A ring-shaped piston lifts the stripper of a pneumatic gripper by 5 mm. Heights are from the face of the base below it.

1. Inside it stands a tower: 56 mm diameter, smooth to height 8.9, with a step at 10 where it narrows to 47.8 mm. The piston rests on this step.
2. Outside it is a 64 mm bore, smooth only above height 7.9; below that it widens for the air inlet.
3. A plate at height 20 ends the lift.
4. Three 4 mm push rods with M3 studs 4.5 mm long stand on top at radius 28, 120° apart.
5. Three springs, 7 mm outside, press on top at radius 27.25, midway between the rods. They return the piston with 129 N, so seal drag must be low.
6. Air from below, up to 8 bar. 200 a year.

Each sliding face is smooth over only part of its height, and that places the seals. The inner O-ring sits low, 2.7 mm above the base face, and stays on the tower after 5 mm of lift. The outer one sits at 11 mm, above the widened inlet. The offset also saves the wall: it is 3.7 mm thick, and two grooves 1.6 mm deep at one height would leave 0.5 mm.

Both are 2 mm rings squeezed only 12.5%, because together they rub along 377 mm and the springs have 129 N to overcome them.

The piston is turned from 6061 aluminium. A flange 5 mm thick reaches inward over the tower's step. It lands there and gives the springs a seat. The lower end then hangs 0.5 mm above the base, so air gets under it at once.

The top is at 15 mm, which leaves the 5 mm stroke. M3 threads for the rods go down through the flange.

CAD program (build123d, mm):

```python
"""Ring piston.

z = 0 is its lower end, 0.5 above the base's face. SEAM_Z (that face), TOWER_STEP, RING_Z and RING_TOP count from the gripper's mounting face, 28.5 below it.
"""

import math
from build123d import *

SEAM_Z = 28.5
FRONT = -90
LEG_ANGLES = [FRONT - 30 + 120 * k for k in range(3)]
LEAD = 0.3  # chamfer at the mouth of a hole
EDGE = 0.5  # chamfer on a turned edge
PISTON_PLAY = 0.3  # on diameter; only the O-rings touch the bore and the tower's side
DRILL_POINT = 140
PITCH = {2: 0.4, 2.5: 0.45, 3: 0.5, 4: 0.7, 5: 0.8, 6: 1}
GLAND = (1.7, 2.7)  # usual O-ring groove: depth from the running face, width; only the width is used here


def polar(r, angle):
    return r * math.cos(math.radians(angle)), r * math.sin(math.radians(angle))


ROD_R = 28
BORE_Z = 64
TOWER_D = 56  # leaves the piston no more thrust than one arm of the stripper bears
TOWER_STEP = 38.5  # the piston's flange rests on it
TOWER_TOP_D = 47.8
RING_Z = SEAM_Z + 0.5
RING_TOP = 43.5
RING_FLANGE_D = TOWER_TOP_D + 0.4
RING_SEALS = (2.2, 10.5)  # inner and outer, above its lower end
RING_GLAND = 1.75  # depth of their grooves; a light squeeze keeps the drag of these long seals low
PUSH_ROD_STUD = (3, 4.5)  # size, length; its tip stays off the tower's step


def point_length(d):
    return d / 2 / math.tan(math.radians(DRILL_POINT / 2))


RING_THREAD = [(PUSH_ROD_STUD[0], RING_TOP - TOWER_STEP + 0.8), (PUSH_ROD_STUD[0] - PITCH[3], RING_TOP - TOWER_STEP + 1.7)]


def broken(*corners):
    """A turned contour through (r, z); a third size chamfers that corner, or ramps it by (across, along)."""
    points = []
    for before, (r, z, *size), after in zip((None, *corners), corners, (*corners[1:], None)):
        if not size:
            points.append((r, z))
            continue
        across, along = size[0] if isinstance(size[0], tuple) else size * 2
        for other in (before, after):
            radial = abs(other[1] - z) < 1e-6
            points.append((r + math.copysign(across, other[0] - r), z) if radial else (r, z + math.copysign(along, other[1] - z)))
    return points


def section(points):
    """A half section about z, to revolve."""
    with BuildSketch(Plane.XZ) as half:
        with BuildLine():
            Polyline(*points, close=True)
        make_face()
    return half.sketch


def groove(root_r, face_r, middle, width):
    """The half section of a square groove."""
    return section([(r, middle + z * width / 2) for r, z in ((root_r, -1), (face_r, -1), (face_r, 1), (root_r, 1))])


def drill(steps, lead=LEAD):
    """What a stepped hole takes out, from z = 0 down."""
    points, top = [(0, 0), (steps[0][0] / 2 + lead, 0)], lead
    for d, depth in steps:
        points += [(d / 2, top), (d / 2, depth)] if top else [(d / 2, depth)]
        top = depth
    with BuildPart() as hole:
        revolve(section([(r, -z) for r, z in [*points, (0, top + point_length(steps[-1][0]))]]), Axis.Z)
    return hole.part


RING_R = (BORE_Z - PISTON_PLAY) / 2
RING_BORE_R = (TOWER_D + PISTON_PLAY) / 2
RING_H = RING_TOP - RING_Z
RING_OUTSIDE = broken((0, 0), (RING_R, 0, LEAD), (RING_R, RING_H, EDGE), (0, RING_H))[1:-1]
RING_INSIDE = broken((RING_R, 0), (RING_BORE_R, 0, LEAD), (RING_BORE_R, TOWER_STEP - RING_Z), (RING_FLANGE_D / 2, TOWER_STEP - RING_Z, EDGE),
                     (RING_FLANGE_D / 2, RING_H, LEAD), (RING_R, RING_H))[1:-1]
RING_INNER_GROOVE = (TOWER_D / 2 + RING_GLAND, RING_BORE_R, RING_SEALS[0], GLAND[1])
RING_OUTER_GROOVE = (BORE_Z / 2 - RING_GLAND, RING_R, RING_SEALS[1], GLAND[1])

with BuildPart() as ring:
    revolve(section([*RING_OUTSIDE, *RING_INSIDE[::-1]]), Axis.Z)
    for seal in (RING_INNER_GROOVE, RING_OUTER_GROOVE):
        revolve(groove(*seal), Axis.Z, mode=Mode.SUBTRACT)
    with Locations(*[(*polar(ROD_R, a), RING_H) for a in LEG_ANGLES]):
        add(drill(RING_THREAD, 0), mode=Mode.SUBTRACT)

result = ring.part
```
